The bed of a robot's front-to-back axis spans 540 mm between two end plates and carries guide rails, belt drive and the inner edges of two lids. Measure x from its middle, y from the front end, z from its underside. Two 15 mm rails, 530 long with M3 holes at 40 pitch, lie at x ±30; carriage faces must come at z 33, 16 above the rail seats. A NEMA 23 motor hangs below at y 509, and the belt's idler stands at y 14 with a few millimetres of adjustment. End-plate screws (M5) come at x ±30, z 8. Lids rest at z 25.5, with screws at x ±68, y 22.5, 187.5, 352.5 and 517.5. A key reaches the belt clamp's screws sideways at y 224, z 30. A home switch stands on the web, with M3 screws at x 50, y 19.5 and 36.5; its lead goes down through a bushed 8.2 mm hole at x 50, y 7. An earth wire is screwed on from below (M4) at x -30, y 410. The table presses with 220 N, the belt pulls 130 N, and burrs fall from above, onto the lids and a cover strip 120 wide with its underside at z 46. Build rate: 300 a year.

A channel fits this job: the belt runs inside it, the rails stand on ribs and the side walls, 4 mm higher than the lids' tops, hold back burrs that slide in from there, save at the key's notch. Its open top relies on the cover strip. It is extruded in 6063-T6, 124 mm wide and 31 high, with a 6 mm web and 4 mm walls. Ledges outside the walls carry the lids.

The ribs, 16 mm wide, rise to z 17. Both tops are milled in one set-up, because the rails need to be level with each other. The same ribs give the end screws 15 mm of thread, and they let the motor's M4 threads run 10 mm deep where the web alone has 6. Above the web these threads break 0.4 mm out of the ribs' inner flanks; the 6 mm below are whole, 1.5 diameters, and hold the motor.

Without counting the rails the section has about 87,000 mm⁴, so 220 N at mid-span sags it 220 x 540³ / (48 x 70,000 x 87,000) = 0.12 mm.

The motor's pilot sits in a 38.2 mm bore cut from below. The idler gets a slot 11.5 mm long. A notch in one wall lets a key reach the belt clamp's screws.

The model, in CadQuery:

```python
"""Y bed. x and z are the brief's; y = 0 lies 400 behind the front end, which is at y = -400 here."""

import cadquery as cq

BASE_H = 125
BASE_FRONT, BASE_REAR = -400, 140
BASE_MID = (BASE_FRONT + BASE_REAR) / 2
LEDGE, LEDGE_T = 12, 5
LEAD_WAY = 8.2
LEDGE_YS = [BASE_MID + k * 165 for k in (-1.5, -0.5, 0.5, 1.5)]
DECK_T = 1.5
BED_EARTH = (-30, 10)
NEMA_PITCH = 47.14
NEMA_PILOT = 38.1
PILOT_BORE = NEMA_PILOT + 0.1
RAIL_15 = dict(pitch=40, top=16)  # miniature rail 15
SENSOR_PITCH = 17
OVERTRAVEL = 2  # from each end of the working travel to its buffer; a flag cuts its beam 1.5 before the buffer, so the switch is a limit too
BELT_PITCH = 3
SMALL_TEETH = 20
WEB_T = 6
CARRIAGE_Z = 33
Y_IDLER_END = 14
IDLER_SLOT = 11.5
IDLER_SLACK = 1
CLAMP_PITCH = 9
KEY_WAY = 7
Y_BELT_L = 1050
Y_SPAN = (Y_BELT_L - SMALL_TEETH * BELT_PITCH) / 2
TRAVEL = 400
STROKE = TRAVEL + 2 * OVERTRAVEL  # from buffer to buffer
BED_Z, BED_W, BED_WALL, BED_H = 98, 124, 4, 31
Y_RAIL_X, Y_RAIL_L = 30, 530
Y_SEAT = CARRIAGE_Z - RAIL_15["top"]
BED_SCREWS = [(s * Y_RAIL_X, 8) for s in (-1, 1)]
Y_IDLER = BASE_FRONT + Y_IDLER_END
Y_MOTOR = Y_IDLER + Y_SPAN
Y_CLAMP, Y_FLAG = -1, (50, -40)
Y_SENSOR = (Y_FLAG[0], BASE_MID - STROKE / 2 + Y_FLAG[1])
TABLE_Y = -175  # where the table stands when the key goes in
CLEAR = {3: 3.4, 4: 4.5, 5: 5.5, 6: 6.6, 8: 9}
LEAD_IN = 0.5


def rail_holes(size, length):
    count = round(length / size["pitch"])
    return [(k - (count - 1) / 2) * size["pitch"] for k in range(count)]


def both_sides(half):
    """The corners of a symmetric outline from those of its right half."""
    return half + [(-x, z) for x, z in reversed(half)]


def drill(spots, d, level, depth):
    """Plain, reamed or tapped holes along z; threads stand at their major diameter."""
    return cq.Workplane("XY", origin=(0, 0, level)).pushPoints(spots).circle(d / 2).extrude(depth)


# the section has z = 0 on its underside
wall, deck = BED_W / 2 - BED_WALL, BASE_H - DECK_T - BED_Z
section = both_sides([
    (BED_W / 2, 0), (BED_W / 2, deck - LEDGE_T), (BED_W / 2 + LEDGE, deck - LEDGE_T), (BED_W / 2 + LEDGE, deck),
    (BED_W / 2, deck), (BED_W / 2, BED_H), (wall, BED_H), (wall, WEB_T),
    (Y_RAIL_X + 8, WEB_T), (Y_RAIL_X + 8, Y_SEAT), (Y_RAIL_X - 8, Y_SEAT), (Y_RAIL_X - 8, WEB_T),
])
rounded = [(BED_W / 2, deck - LEDGE_T), (wall, WEB_T), (Y_RAIL_X + 8, WEB_T), (Y_RAIL_X - 8, WEB_T)]

Y_RAIL_SCREWS = [(s * Y_RAIL_X, BASE_MID + y) for s in (-1, 1) for y in rail_holes(RAIL_15, Y_RAIL_L)]
Y_LEAD_HOLE = (Y_SENSOR[0], Y_SENSOR[1] - 21)

part = (
    cq.Workplane("XZ", origin=(0, BASE_REAR, 0))
    .polyline(section)
    .close()
    .extrude(BASE_REAR - BASE_FRONT)
    .edges("|Y")
    .filter(lambda e: (round(abs(e.Center().x), 3), round(e.Center().z, 3)) in rounded)
    .fillet(1)
)

# motor pilot, a bore that fits, with its lead-in
part = (
    part.cut(drill([(0, Y_MOTOR)], PILOT_BORE, 0, WEB_T))
    .faces("<Z")
    .edges(cq.selectors.RadiusNthSelector(-1))
    .chamfer(LEAD_IN)
)

for end, depth in ((BASE_FRONT, -15), (BASE_REAR, 15)):
    part = part.cut(cq.Workplane("XZ", origin=(0, end, 0)).pushPoints(BED_SCREWS).circle(5 / 2).extrude(depth))

part = (
    part.cut(drill(Y_RAIL_SCREWS, 3, Y_SEAT, -9))
    .cut(drill([(s * (BED_W / 2 + LEDGE / 2), y) for s in (-1, 1) for y in LEDGE_YS], 3, deck, -LEDGE_T))
    .cut(drill([(Y_SENSOR[0], Y_SENSOR[1] + s * SENSOR_PITCH / 2) for s in (-1, 1)], 3, WEB_T, -WEB_T))
    .cut(drill([Y_LEAD_HOLE], LEAD_WAY, WEB_T, -WEB_T))
    .cut(drill([(a * NEMA_PITCH / 2, Y_MOTOR + b * NEMA_PITCH / 2) for a in (-1, 1) for b in (-1, 1)], 4, 0, 10))
    .cut(drill([BED_EARTH], 4, 0, 11))
    .cut(cq.Workplane("XY").center(0, Y_IDLER + IDLER_SLACK).slot2D(IDLER_SLOT, CLEAR[5], 90).extrude(WEB_T))
)

notch = (CLAMP_PITCH + KEY_WAY) / 2  # a key passes here to the belt clamp's screws
part = part.cut(
    cq.Workplane("XY")
    .box(BED_WALL, 2 * notch, BED_H - (BASE_H - BED_Z), centered=(False, True, False))
    .translate((wall, TABLE_Y + Y_CLAMP, BASE_H - BED_Z))
)

result = part
```
